In our small humanoid the thigh is two servos and one piece that locks them together. You're designing that piece; both legs use it, so 1,200 a year.

Datum: the hip pitch axis, which runs sideways; y is backward, z up. Both servos are 33 mm across their side faces and 20 mm wide, and their tails end 29 mm from their own axes. The hip servo's tail points straight down. The knee axis is at y 20, z -53, and that servo's tail points forward and up, 55 degrees from vertical. Each side face has four M2 threads; this piece uses the two at the tail, 25.5 mm from the servo's axis and 6 mm to either side of its centreline.

The neighbouring brackets turn 21 mm from the middle on both sides, so stay inside that, screw heads included. Either servo can stall at 1.4 N m. The cases are rigid plastic and mustn't be squeezed or pulled apart by a piece that came out slightly off size.

Eight threads on two parallel sides call for a U: a web across the front and a flank on each side. It is laser-cut from 1.2 mm aluminium and folded.

A folded U never comes out exactly 33 mm wide. This one is made 33.6 inside. One flank has round holes and locates both servos. The other has holes drawn out to 3 mm, and the gap under it is filled with a shim on each servo, chosen to suit the bend. Nothing gets squeezed. With screw heads it stays 20 mm from the middle.

The flanks follow the two tails, from 22 to 47.5 mm below the hip axis, and are cut away elsewhere. The web is 21 mm high and passes about 1.3 mm in front of the hip servo.

At stall the torque comes in through two screws on each side, 12 mm apart. The knee's screws can slip along their slots, so count only the flank with round holes: 1,400 / 12 = 117 N each. On a 2 mm screw in this sheet that is 48 MPa, which is still small.

The part in CadQuery (millimetres):

```python
"""Thigh bracket. The flank at -x locates both servos; the other is slotted, and lies on shims.
x = 0 is the middle of the U, which lies 0.3 from the servos' middle, toward the slotted flank."""

import cadquery as cq

KNEE_DOWN, KNEE_BACK = 53, 20  # knee axis from the hip pitch axis, along and across the hip servo
KNEE_SET = 55  # angle between the two thigh servos
LINK = 45  # shin and upper arm
SERVO_NOSE = 10
SERVO_FACE = 16.5  # middle to either face of the case
SPAN = 21  # middle to the outer face of horn or idler
MOUNT_FAR = 25.5
MOUNT_Y = 6
SHEET = 1.21  # stock gauge for 1.2
KNUCKLE = 2 * SHEET  # outside radius of every bend
CORNER_R = 1.5
M2_CLEAR = 2.4
M2_FIT = 2.2  # ISO 273 fine: the one hole of each pattern that locates a bracket on a horn or a servo
SLOT_RUN = 0.6  # a hole that lies across two bends from its fellows is drawn out so far into a slot
SHIM = 0.61
U_HALF = SERVO_FACE + SHIM / 2 + SHEET  # half the outside of the U, which has room for a shim under one flank
WRAP = 12.5  # servo's middle to the outside of a sheet that wraps its side
THIGH_FROM, THIGH_TO = 22, 43
THIGH_FLANK = [(9.5, -22), (9.5, -30), (-2.5, -47.5), (-7, -47.5)]
TAIL_HOLES = [(MOUNT_FAR, y) for y in (-MOUNT_Y, MOUNT_Y)]


def thigh_holes():
    """Where the tail holes of the hip servo and of the knee servo lie in the thigh's y and z."""
    knee = cq.Location((KNEE_BACK, -KNEE_DOWN, 0), (0, 0, 1), KNEE_SET)
    return (
        [(y, -x) for x, y in TAIL_HOLES],
        [(knee * cq.Location((y, x, 0))).toTuple()[0][:2] for x, y in TAIL_HOLES],
    )


def block(inset):
    """Block with two rounded edges, whose sides and back lie inset from the outside of the U."""
    return (
        cq.Workplane("XY", origin=(0, inset, 0))
        .rect(2 * (U_HALF - inset), 2 * WRAP)
        .extrude(-LINK - SERVO_NOSE)
        .edges("|Z and <Y")
        .fillet(KNUCKLE - inset)
    )


def pattern(*patterns):
    """M2 holes on a servo, horn or idler: the first of each pattern locates, and the others are free."""
    return (
        cq.Workplane("YZ")
        .pushPoints([places[0] for places in patterns])
        .circle(M2_FIT / 2)
        .pushPoints([place for places in patterns for place in places[1:]])
        .circle(M2_CLEAR / 2)
    )


def slots(places, turn, d=M2_CLEAR):
    return cq.Workplane("YZ").pushPoints(places).slot2D(SLOT_RUN + d, d, turn)


root, (hip, knee) = KNUCKLE - WRAP, thigh_holes()
flank = (
    cq.Workplane("YZ")
    .polyline([(root, -THIGH_TO), *THIGH_FLANK[::-1], (-WRAP - 1, -THIGH_FROM), (-WRAP - 1, -THIGH_TO)])
    .close()
    .extrude(SPAN, both=True)
    .edges("|X")
    .filter(lambda e: e.Center().y > root + 1)
    .fillet(CORNER_R)
)
result = (
    block(0)
    .cut(block(SHEET))
    .intersect(flank)
    .cut(pattern(hip, knee).extrude(-SPAN))
    .cut(slots(hip + knee, 0).extrude(SPAN))
)
```
